- Joins the front and rear halves of a robot's ABS skirt behind their left seam. It stays in the front half; the rear half slides over it and is screwed on, and comes off for service.
- Datum: seam plane y 0, rear positive; z from the floor; x from the robot's middle.
- Skirt wall 4. Outside half-width at z: 267 at 105, 250 at 140, 213 at 200, 146 at 320, 128 at 400, 151 at 540, 170 at 660, 131 at 820, 106 at 935.
- Five M4 screws from outside, at y 7, z 102, 270, 450, 620 and 770, into brass inserts 5 in diameter, 8 long.
- A lamp's nut, 31 across corners, sits behind the wall at y −21, z 147; its stem reaches 14 inward.
- Loads: knocks only. 200 a year.

A strip that follows the skirt's curve has to be cut to shape, so I mill it from ABS plate, the same plastic as the skirt, and bond it in.

It runs from z 88 to 916 and is 25 thick across the seam: 11 ahead for the bond, 14 behind for the screws. A 3 mm chamfer on its rear edge leads the other half over it. The outer face stands 0.15 off the wall at its front edge, for the glue line.

The band reaches 14 inward, which covers the 8 mm inserts. Their 5 mm holes stand square to the wall.

The lamp's nut overlaps the rib's front edge. A notch 38 long and 17 deep clears nut and stem. To keep the rib whole there, its inner edge swells by the same 17 mm over 54 up and down, so 14 mm remains behind the notch at its middle.

The model, in CadQuery:

```python
"""Left seam rib."""

import math
import cadquery as cq

BOND = 0.15  # glue line
SKIRT_WALL = 4
SKIRT_ROWS = [(0, 242, 242), (35, 265, 265), (70, 274, 274), (105, 267, 267), (140, 250, 250), (200, 213, 213), (260, 176, 176), (320, 146, 144), (400, 128, 123), (470, 134, 122),
              (540, 151, 128), (600, 164, 135), (660, 170, 138), (740, 161, 131), (820, 131, 110), (880, 110, 96), (935, 106, 92), (985, 108, 93)]
LAMP_Z = 147
RIB_Z, RIB_W, RIB_Y, RIB_LEAD = (88, 916), 14, (-11, 14), 3  # seam ribs: ends, width, front and back, lead-in
RIB_NOTCH, RIB_BRIDGE = (38, 17), 54  # round the lamp's nut: length, depth; how far up and down the rib swells behind it
SEAM_SCREW_Y, SEAM_SCREW_ZS = 7, (102, 270, 450, 620, 770)
INSERT_HOLE = {d: d + 1 for d in (3, 4, 6)}


def arch(a, b, rise, count=16):
    """Evenly spaced points on half an ellipse that stands on a and b, and rises by the vector rise."""
    fine = [(math.cos(k * math.pi / 360), math.sin(k * math.pi / 360)) for k in range(361)]
    fine = [(2 * c * c - 1, 2 * s * c) for c, s in fine] if False else fine
    fine = [(math.cos(k * math.pi / 360), math.sin(k * math.pi / 360)) for k in range(361)]
    half, high = (a - b).Length / 2, rise.Length
    run = [0]
    for p, q in zip(fine, fine[1:]):
        run.append(run[-1] + math.hypot(half * (q[0] - p[0]), high * (q[1] - p[1])))
    points = []
    for k in range(count + 1):
        s = run[-1] * k / count
        i = max(n for n in range(360) if run[n] <= s)
        u, v = (p + (q - p) * (s - run[i]) / (run[i + 1] - run[i]) for p, q in zip(fine[i], fine[i + 1]))
        points.append((a + b) / 2 + (a - b) / 2 * u + rise * v)
    return points


def half_body(arches, way, wall=0.0, foot=8):
    """A smooth solid through the arches, which rise along way from a parting plane; it goes on for foot behind that plane. With wall: the room inside a shell that thick."""
    sections, last = [], len(arches) - 1
    for i, ring in enumerate(arches):
        points, across = [], (ring[0] - ring[-1]).normalized()
        square = across.cross(way)
        for j, p in enumerate(ring):
            along = arches[min(i + 1, last)][j] - arches[max(i - 1, 0)][j]
            about = way if j == 0 else way * -1 if j == len(ring) - 1 else ring[j + 1] - ring[j - 1]
            inward = about.cross(along).normalized() * math.copysign(1, -square.dot(along))
            points.append(p + inward * wall)
        if i in (0, last):  # the ends are flat
            level = sum((q - ring[0]).dot(square) for q in points) / len(points)
            points = [q + square * (level - (q - ring[0]).dot(square)) for q in points]
        step = (points[1] - points[0]).Length
        curve = cq.Edge.makeSpline(points, tangents=[way * step, way * -step], parameters=list(range(len(points))), scale=False)
        corners = [points[-1], points[-1] - (way + across / 10) * foot, points[0] - (way - across / 10) * foot, points[0]]
        sections.append(cq.Wire.assembleEdges([curve, *(cq.Edge.makeLine(p, q) for p, q in zip(corners, corners[1:]))]))
    return cq.Solid.makeLoft(sections)


def skirt_arches():
    profile = cq.Edge.makeSpline([cq.Vector(*row) for row in SKIRT_ROWS])
    rows = [profile.positionAt(k / 44).toTuple() for k in range(45)]
    return [arch(cq.Vector(half, 0, z), cq.Vector(-half, 0, z), cq.Vector(0, -deep, 0)) for z, half, deep in rows]


def skirt_body(wall=0.0):
    """The front half of the skirt, solid, its surface moved in by wall. The rear half is the same, turned round."""
    return half_body(skirt_arches(), cq.Vector(0, -1, 0), wall)


skirt_front = skirt_body()
skirt_rear = skirt_front.rotate(cq.Vector(0, 0, 0), cq.Vector(0, 0, 1), 180)


def on_skirt(y, z):
    """The plane that touches the skirt's left side at y and z; its normal points out, and its x is level."""
    body = skirt_front if y < 0 else skirt_rear
    ray = cq.Edge.makeLine(cq.Vector(0, y, z), cq.Vector(300, y, z)).intersect(body)
    point = max((v.Center() for v in ray.Vertices()), key=lambda p: p.x)
    normal = max(body.Faces(), key=lambda f: f.Area()).normalAt(point).normalized()
    normal = normal if normal.x > 0 else normal * -1
    return cq.Plane(origin=point, xDir=cq.Vector(0, 0, 1).cross(normal), normal=normal)


def wall_line(room, out, low, high, count):
    """Points up the left side of a room, at the distance out from its parting, between two heights: x and z, each with the way inward."""
    slab = cq.Workplane("XY").box(300, 1, high - low, centered=False).translate((0, -out - 1, low))
    edge = cq.Workplane(obj=room).intersect(slab).faces(">Y").edges("not %LINE").val()
    steps = sorted((k / count for k in range(count + 1)), reverse=edge.positionAt(0).z > edge.positionAt(1).z)
    up = steps[-1] - steps[0]
    line = []
    for t in steps:
        at, along = edge.positionAt(t), edge.tangentAt(t)
        line.append((cq.Vector(at.x, at.z), cq.Vector(-along.z, along.x) * up))
    return line


def rib_outline(line, width):
    """A band inside the wall's line; width gives how wide it is at a height."""
    outer = [(at + way * BOND).toTuple()[:2] for at, way in line]
    inner = [(at + way * width(at.y)).toTuple()[:2] for at, way in line]
    return (
        cq.Workplane("XZ", origin=(0, RIB_Y[1], 0))
        .spline(outer)
        .lineTo(*inner[-1])
        .spline(inner[::-1])
        .close()
    )


def make_left_seam_rib():
    line = wall_line(skirt_body(SKIRT_WALL), -RIB_Y[0], *RIB_Z, 48)
    (long, deep), lamp = RIB_NOTCH, on_skirt(RIB_Y[0], LAMP_Z)
    notch = lamp.origin - lamp.zDir * SKIRT_WALL
    outline = rib_outline(line, lambda z: RIB_W + deep * math.cos(math.pi / 2 * min(abs(z - notch.z) / RIB_BRIDGE, 1)) ** 2)
    rib = outline.extrude(RIB_Y[1] - RIB_Y[0])

    notch_plane = cq.Plane(origin=notch, xDir=(lamp.zDir.x, 0, lamp.zDir.z), normal=(0, -1, 0))
    rib = rib.cut(cq.Workplane(notch_plane).rect(2 * deep, long).extrude(50, both=True).edges("|Y").fillet(5))

    # lead-in, on the back edges that run along the wall
    wall = cq.Edge.makeSpline([cq.Vector(at.x, RIB_Y[1], at.y) for at, _ in line])
    rib = (
        rib.faces(">Y")
        .edges()
        .filter(lambda e: wall.distance(cq.Vertex.makeVertex(*e.positionAt(0.5).toTuple())) < 1)
        .chamfer(RIB_LEAD)
    )

    for z in SEAM_SCREW_ZS:
        rib = rib.cut(cq.Workplane(on_skirt(SEAM_SCREW_Y, z)).circle(INSERT_HOLE[4] / 2).extrude(3 * RIB_W, both=True))
    return rib


result = make_left_seam_rib()
```
